A toy robot's hollow leg is closed by this rear half after the hip axle and a wheel tray are laid in the front half. Measure from the floor under the hip axis: x outward from the robot's middle, z up, depth from the seam, which contains the hip axis.

- Front half: rebate 1.6 mm deep for a lip. Bosses for 2.9 x 9.5 screws with 5.5 mm heads: (x, z) = (29.6, 100.5) ending 6 in front of the seam, (41.7, 37) ending 13 in front, and (55.5, 58) ending at the seam.
- Axle: 14 mm diameter at z = 88, with a 19 mm flange at x = 15.6 to 17.8 and an O-ring at x = 44.4.
- Pelvis side: x = 12.3.
- Tray: centre x = 41.7, 19.2 mm wide at the seam, reaching 16.6 behind the seam; where it fills the sole it narrows to 17.4 mm at that end. The heel wheel's 3 mm axle, 16 mm long and centred on the tray, is 6 behind, at z = 10, and is pressed upward.
- The boot is pulled sideways with 70 N at z = 11.
- 60,000 a year, closed by hand with a driver.

This half does the fastening. Tubes of about 9.5 mm diameter reach forward to the front's three bosses, and each ends in a 2.2 mm floor under the screw head, so a 9.5 mm screw bites 7.3 mm. The heads lie sunk in narrow wells, so the driver needs a slim bit.

The thigh screw is so close to the flank that a round well would leave a knife edge. Its well therefore runs out sideways and ends in a ledge.

A lip 1.2 mm thick and 1.5 high lines up the seam. It is left out at the axle, the sole and the thigh screw.

At the hip, the inner wall and two ribs complete the bearings and the brake seat, bored 14.3 mm. The 70 N pull makes 5.4 N m there, shared by both halves. Ribs over the heel axle take the floor's push.

ABS at 2.7 mm, injection moulded and drawn backward, forms all of this without slides. Its strength under the sideways pull is to be tested.

The part in CadQuery (millimetres):

```python
"""Left leg back."""

import math
import cadquery as cq

WALL = 2.7
DRAFT = 1.5
LIP_W, LIP_H = 1.2, 1.5
HIP_FIT = 0.15
CONE = 0.07  # slope of turned faces that lie along the draw
SHUT_OFF = 0.055  # slope of a face in whose window the mould's halves meet
HIP_Z = 88
PELVIS_X = 12.3
BALL_X, BALL_R, BALL_CAP_R = 29.6, 22.5, 13
THIGH_ROWS = [(43.6, 14.4, 63.3, 25.5), (54, 14.2, 62.2, 26.3), (64, 14, 58.6, 25.5), (73, 14, 53.2, 22.5), (81, 15, 46.5, 16)]
THIGH_FULL, SHIN_FULL = 2.45, 2.45  # 2 is an ellipse, more is squarer
SHIN_ROWS = [(7, 18.5, 64.5, 20), (30, 18.3, 63.3, 22), (49, 17.5, 61.3, 22.5)]
FOOT_X, FOOT_Z, ANKLE_BLEND = 41.7, 11, 1.5
FOOT_OUTLINE = [(0, -17), (13, -14.5), (23, -7), (28, 2.5), (28.8, 11), (27.6, 19.5), (23, 29), (13, 36), (0, 38.3)]
FOOT_DEPTH, FOOT_FULL = 22.3, (2.2, 2.2)
SOLE_Z = 1.5  # the wheels stand so far proud; a boot pitches 5 degrees before toe or heel catches it
SOLE_ROWS = [(-2, 10.7, 72.7, 24.2), (22, 12.5, 70.9, 23.2)]
SOLE_HALF_W, SOLE_TOP = 36, 10.3
SHELL_SCREW = (2.9, 9.5, 5.5, 2.35)
WELL_FLOOR = 2.2
LEG_SCREWS = [(BALL_X, HIP_Z + 12.5, -6), (FOOT_X, 37, -13)]
THIGH_SCREW, THIGH_WELL_Y = (55.5, 58, 0), 6.5  # its well opens on the thigh's outer flank, so far behind the seam
HIP_R = 7
HIP_END_X = 47.4
HIP_FLANGE = (9.5, 15.6, 17.8)  # radius, from x, to x
HIP_RIBS = {"bearing": (39.3, 41), "brake": (43.2, 45.6)}  # in each ball
WHEEL_R = 10
WHEEL_Y = 6
AXLE_D = 3
AXLE_L = 16
CARRIER_X = (5.8, 9.6)
CARRIER_Y = 16.6

HIP_PLANE = cq.Plane((0, 0, HIP_Z), (0, -1, 0), (0, 0, 1))  # radius, and place along the hip's axis


def block(x0, x1, y0, y1, z0, z1):
    return cq.Workplane("XY").box(x1 - x0, y1 - y0, z1 - z0, centered=False).translate((x0, y0, z0))


def prism(x0, x1, z0, z1, start, end, draft, inset=0.0):
    """A rectangle in x and z that narrows from start to end."""
    w, h = x1 - x0 - 2 * inset, z1 - z0 - 2 * inset
    slim = 2 * abs(end - start) * math.tan(math.radians(draft))
    return (
        cq.Workplane("XZ", origin=((x0 + x1) / 2, start, (z0 + z1) / 2))
        .rect(w, h)
        .workplane(offset=start - end)
        .rect(w - slim, h - slim)
        .loft(ruled=True)
    )


def rib(x0, x1, z0, z1, root, tip):
    """A rib that has its outline at the tip and thickens toward the root."""
    return prism(x0, x1, z0, z1, root, tip, 0.6, -abs(root - tip) * math.tan(math.radians(0.6)))


def turned(profile, plane):
    """A body of revolution from corners (radius, place along the axis)."""
    return cq.Workplane(plane).polyline(profile).close().revolve(360, (0, 0, 0), (0, 1, 0))


def screw_plane(x, z):
    return cq.Plane((x, 0, z), (0, 0, 1), (-1, 0, 0))


def half(shape):
    """What lies behind the parting."""
    return shape.cut(block(-200, 200, -200, 0, -200, 200))


def quarter(a, b, full, steps, last=0.0):
    """Points (u, v) at even steps on a full oval from (a, 0) to u = last x a, with draft, after one point beyond the parting."""
    lean = math.tan(math.radians(DRAFT))
    top = math.acos(last ** (full[0] / 2))
    fine = []
    for k in range(601):
        t = top * (1 - math.cos(math.pi * k / 600)) / 2
        u, v = abs(math.cos(t)) ** (2 / full[0]), math.sin(t) ** (2 / full[1])
        fine.append((u * (a - lean * b * v), b * v))
    run = [0.0]
    for p, q in zip(fine, fine[1:]):
        run.append(run[-1] + math.dist(p, q))
    step = run[-1] / steps
    points = [fine[0]]
    for k in range(1, steps):
        i = max(j for j in range(600) if run[j] <= k * step)
        part = (k * step - run[i]) / (run[i + 1] - run[i])
        points.append(tuple(p + (q - p) * part for p, q in zip(fine[i], fine[i + 1])))
    points.append(fine[-1])
    return [(points[1][0] + 2 * lean * step, -points[1][1]), *points]


def pillow(edge, centre, depth, full, wall=0.0, x=0.0):
    """Half a cushion: its outline at the parting shrinks toward the centre as it rises to depth."""
    curve = cq.Edge.makeSpline([cq.Vector(u, v - centre, 0) for u, v in edge], tangents=[cq.Vector(1, 0, 0), cq.Vector(-1, 0, 0)])
    rim = []
    for k in range(21):
        p, t = curve.positionAt(k / 20), curve.tangentAt(k / 20)
        rim.append((p.x - t.y * wall, p.y + t.x * wall))
    rim += [(-u, v) for u, v in rim[-2:0:-1]]
    reach = min(math.hypot(*p) for p in rim)
    rings = []
    for u, v in quarter(reach, depth - wall, full, 11, 0.12):
        spots = [cq.Vector(x + p[0] * u / reach, v, centre + p[1] * u / reach) for p in rim]
        rings.append(cq.Wire.assembleEdges([cq.Edge.makeSpline(spots, periodic=True, parameters=list(range(41)))]))
    return half(cq.Workplane(obj=cq.Solid.makeLoft(rings)))


def trunk(rows, full, wall=0.0):
    """Half a limb through rows (z, x0, x1, depth)."""
    rings = []
    for z, x0, x1, depth in rows:
        flank = quarter((x1 - x0) / 2 - wall, depth - wall, (full, full), 8)
        spots = [cq.Vector((x0 + x1) / 2 + u, v, z) for u, v in [*flank, *((-u, v) for u, v in flank[-2::-1])]]
        rings.append(cq.Wire.assembleEdges([
            cq.Edge.makeSpline(spots, parameters=list(range(len(spots)))),
            cq.Edge.makeLine(spots[-1], spots[0]),
        ]))
    return half(cq.Workplane(obj=cq.Solid.makeLoft(rings)))


def ball_body(wall=0.0):
    r, flat = BALL_R - wall, PELVIS_X + 0.2 + wall
    cap_r, end = BALL_CAP_R - wall, BALL_X + r
    cap = (
        turned([(0, 40), (cap_r + 0.8, 40), (cap_r, end - 2.4), (0, end + 0.3)], HIP_PLANE)
        .faces(">X")
        .edges("%CIRCLE")
        .fillet(1.5)
    )
    ball = (
        cq.Workplane(cq.Plane((BALL_X, 0, HIP_Z), (0, -1, 0), (1, 0, 0)))
        .sphere(r)
        .intersect(turned([(0, flat), (30, flat + 1), (30, 60), (0, 60)], HIP_PLANE))
        .union(cap)
    )
    return half(ball)


def thigh_body(wall=0.0):
    """The knee band."""
    hem = cq.Plane((0, 0, THIGH_ROWS[0][0] + 0.1 + wall), (1, 0, 0), (0, -0.06, 1))
    thigh = trunk(THIGH_ROWS, THIGH_FULL, wall).cut(cq.Workplane(hem).rect(400, 400).extrude(-50))
    if not wall:
        thigh = thigh.faces("<Z").edges("not %LINE").fillet(1.5)
    return thigh


def sole_body(wall=0.0):
    sole = trunk(SOLE_ROWS, 2.25, wall).intersect(
        prism(FOOT_X - SOLE_HALF_W, FOOT_X + SOLE_HALF_W, SOLE_Z, SOLE_TOP, -0.5, 54, 0.6, wall)
    )
    if not wall:
        # the rims of the tread and the top, clear of the parting
        sole = sole.faces("<Z or >Z").edges().filter(lambda e: e.Center().y > 0.1).fillet(1)
    return sole


def leg_bodies(wall=0.0):
    """Hip ball, thigh, shin, foot and sole; with a wall, the rooms inside them."""
    foot = pillow(FOOT_OUTLINE, FOOT_Z, FOOT_DEPTH, FOOT_FULL, wall, FOOT_X).cut(block(0, 90, -60, 60, -30, 6))
    return [ball_body(wall), thigh_body(wall), trunk(SHIN_ROWS, SHIN_FULL, wall), foot, sole_body(wall)]


def tube(x, z, start, end=60):
    """A round boss that widens toward the back."""
    r = SHELL_SCREW[2] / 2 + 2
    return turned([(0, start), (r, start), (r + (end - start) * math.tan(math.radians(0.7)), end), (0, end)], screw_plane(x, z))


def well(x, z, y):
    """A screw's way in from the back."""
    r, hole = SHELL_SCREW[2] / 2 + 0.3, SHELL_SCREW[0] / 2 + 0.15
    return turned([(0, y), (hole, y), (hole, y + WELL_FLOOR), (r, y + WELL_FLOOR), (r + 0.6, y + 52), (0, y + 52)], screw_plane(x, z))


def footprint(wall):
    """What the half bodies cover at the parting, as high as the lip."""
    faces = [f for body in leg_bodies(wall) for f in body.faces("<Y").vals()]
    first, *others = [cq.Solid.extrudeLinear(f, cq.Vector(0, -LIP_H, 0)) for f in faces]
    return cq.Workplane(obj=first.fuse(*others).clean())


LEG_LIP_GAPS = [(0, 20, HIP_Z - 11, HIP_Z + 11), (37.5, 60, HIP_Z - 17, HIP_Z + 25), (0, 80, -5, 12),
                (THIGH_SCREW[0] - 6, 70, THIGH_SCREW[1] - 5.5, THIGH_SCREW[1] + 7)]


def lip():
    """The back's tongue along the inner half of the wall; gaps are left at the bearings."""
    strip = footprint(WALL - LIP_W - 0.1).cut(footprint(WALL - 0.1))
    for x0, x1, z0, z1 in LEG_LIP_GAPS:
        strip = strip.cut(block(x0, x1, -LIP_H - 1, 1, z0, z1))
    return strip


def thigh_slot():
    """The thigh's well runs out sideways, so that its thin side ends in a ledge and not in a knife edge."""
    (x, z, _), r = THIGH_SCREW, SHELL_SCREW[2] / 2 - 0.2
    return (
        cq.Workplane("YZ", origin=(x, 0, 0))
        .polyline([(THIGH_WELL_Y, z - r), (30, z - r - 0.4), (30, z + r + 0.4), (THIGH_WELL_Y, z + r)])
        .close()
        .extrude(10)
        .edges("|X and <Y")
        .fillet(2.2)
    )


def leg_skin():
    ball, thigh, shin, foot, sole = leg_bodies()
    # the crease where the shin rises out of the foot
    boot = shin.union(foot).edges(cq.selectors.BoxSelector((0, 1, 15), (90, 30, 45))).fillet(ANKLE_BLEND)
    return ball.union(thigh).union(boot).union(sole)


def leg_room():
    """The hollow of a half, with its seats, ribs and bosses."""
    bore, (flange, face, back) = HIP_R + HIP_FIT, HIP_FLANGE
    bed = [(0, 10), (bore, 10), (bore, face - 0.15 - CONE * (flange - bore)), (flange + 0.4, face - 0.12),
           (flange + 0.4, back + 1), (bore, back + 1), (bore, HIP_END_X - 1), (0, HIP_END_X - 1)]
    room, *others = leg_bodies(WALL)
    for body in others:
        room = room.union(body)
    for x0, x1 in HIP_RIBS.values():
        room = room.cut(rib(x0, x1, HIP_Z - 15, HIP_Z + 25, 30, 0))
    room = room.union(half(turned(bed, HIP_PLANE)))  # for the hip axle
    room = room.union(prism(FOOT_X - CARRIER_X[1] - 0.1, FOOT_X + CARRIER_X[1] + 0.1, -8, 9, 0, CARRIER_Y + 0.2,
                            math.degrees(math.atan(SHUT_OFF))))  # the sole's opening for the wheel carrier
    for x in (FOOT_X - AXLE_L / 2 + 0.8, FOOT_X + AXLE_L / 2 - 0.8):  # ribs that bear on the axle
        room = room.cut(rib(x - 0.8, x + 0.8, WHEEL_R + AXLE_D / 2 + 0.08, 23, 52, WHEEL_Y - 5))
    for x, z, y in [THIGH_SCREW, *LEG_SCREWS]:
        room = room.cut(tube(x, z, y))
    return room


def make_left_leg_back():
    shell = leg_skin().cut(leg_room()).union(lip())
    for x, z, y in LEG_SCREWS:
        shell = shell.union(tube(x, z, y, 0))
    for screw in [*LEG_SCREWS, THIGH_SCREW]:
        shell = shell.cut(well(*screw))
    return shell.cut(thigh_slot())


result = make_left_leg_back()
```
